The jaw carries a copper finger that presses a sheet's edge down beside a weld. Datum: the cylinder's axis, z = 0 at the jaw's underside; x points to the seam at x = 118.

- Cylinder: rod with an inside M10 thread at (0, 0), 1,170 N down.
- Two guide rods, 20 mm with M12 ends, at (0, ±58). They must stand parallel. Their 26 mm bushes end at z = 10.
- The shelf that holds the bushes covers x < 37 from z = 64 up.
- Finger: top at z = 52, M5 threads at (68, ±56). Its edge bears at x = 110. Four M10 screws at x = 78, y = ±28 and ±84, press on its back to adjust it.
- The torch needs 11 mm on either side of the seam.
- Heat and spatter.
- Twelve per cell, 480 a year.

The bushes leave only 10 mm for the low end, while the finger sits 52 mm up. One plate with two opposite bends joins the levels. I cut it by laser from 7.94 mm mild steel and crank it with 10 mm inside radii; at 480 a year that needs no tool of its own.

The upright web stands at x = 40, just past the shelf's edge. The plate ends at x = 104, 14 mm from the seam.

The finger's force acts 110 mm from the rods. Across the line of their holes, 173 mm of the 210 mm width is left, and 1170 × 110 over that section gives about 72 MPa.

Bending leaves the plate slightly out of true, so both rod seats are spot-faced afterwards in one set-up, 24 mm across and 0.4 deep. The rod holes are 13 mm, so the rods find their bushes before the nuts are tightened. The four holes for the adjusting screws are tapped right through. Spatter would burn paint, so the jaw is blackened.

The model, in CadQuery:

```python
"""Jaw."""

import cadquery as cq

CLEAR = {3: 3.4, 4: 4.5, 5: 5.5, 6: 6.6, 8: 9, 10: 11, 12: 13, 16: 18, 20: 22}

RAM_X = 118
GUIDE_PITCH = 116
GUIDE_SEAT = (24, 0.4)
JAW_T, JAW_R, JAW_L, JAW_OUT, JAW_WEB, JAW_TIP, JAW_DROP = 7.94, 10, 210, 140, 78, 14, 52
FINGER_W = 48
FINGER_GAP = 8
FINGER_SCREWS = (-56, 56)
PRESSURE_X, PRESSURE_PITCH, PRESSURE_SCREW = 40, 56, (10, 30)  # four screws with lock nuts bear on the finger's back, and even out its pressure along the seam
FINGER_SCREW_X = FINGER_GAP + FINGER_W - 6  # two screws hold its heel to the jaw, and the pressure screws tip its edge down about the heel
GUIDES = [(0, way * GUIDE_PITCH / 2) for way in (-1, 1)]


def jaw_sheet():
    """A cranked plate. Its origin lies under the cylinder's axis, and +x points to the seam."""
    web = RAM_X - JAW_WEB
    outer = JAW_R + JAW_T
    return (
        cq.Workplane("XZ")
        .moveTo(RAM_X - JAW_OUT, 0)
        .lineTo(web - JAW_R, 0)
        .tangentArcPoint((outer, outer))
        .lineTo(web + JAW_T, JAW_DROP - JAW_R)
        .tangentArcPoint((JAW_R, JAW_R))
        .lineTo(RAM_X - JAW_TIP, JAW_DROP)
        .lineTo(RAM_X - JAW_TIP, JAW_DROP + JAW_T)
        .lineTo(web + outer, JAW_DROP + JAW_T)
        .tangentArcPoint((-outer, -outer))
        .lineTo(web, outer)
        .tangentArcPoint((-JAW_R, -JAW_R))
        .lineTo(RAM_X - JAW_OUT, JAW_T)
        .close()
        .extrude(JAW_L / 2, both=True)
        .faces("<X or >X")
        .edges("|Z")
        .fillet(4)
    )


def make_jaw():
    low = cq.Workplane("XY")
    high = cq.Workplane("XY", origin=(0, 0, JAW_DROP))

    rod_seats = low.workplane(offset=JAW_T - GUIDE_SEAT[1]).pushPoints(GUIDES).circle(GUIDE_SEAT[0] / 2).extrude(1)
    rod_holes = low.pushPoints(GUIDES).circle(CLEAR[12] / 2).extrude(JAW_T)  # the rods find their bushes before the nuts are tightened
    piston_rod_screw = low.circle(CLEAR[10] / 2).extrude(JAW_T)
    finger_screws = (
        high.pushPoints([(RAM_X - FINGER_SCREW_X, y) for y in FINGER_SCREWS])
        .circle(CLEAR[5] / 2)
        .extrude(JAW_T)
    )
    pressure_screws = (
        high.pushPoints([(RAM_X - PRESSURE_X, PRESSURE_PITCH * (k - 1.5)) for k in range(4)])
        .circle(PRESSURE_SCREW[0] / 2)
        .extrude(JAW_T)
    )

    return (
        jaw_sheet()
        .cut(rod_holes)
        .cut(piston_rod_screw)
        .cut(finger_screws)
        .cut(pressure_screws)
        .cut(rod_seats)
    )


result = make_jaw()
```
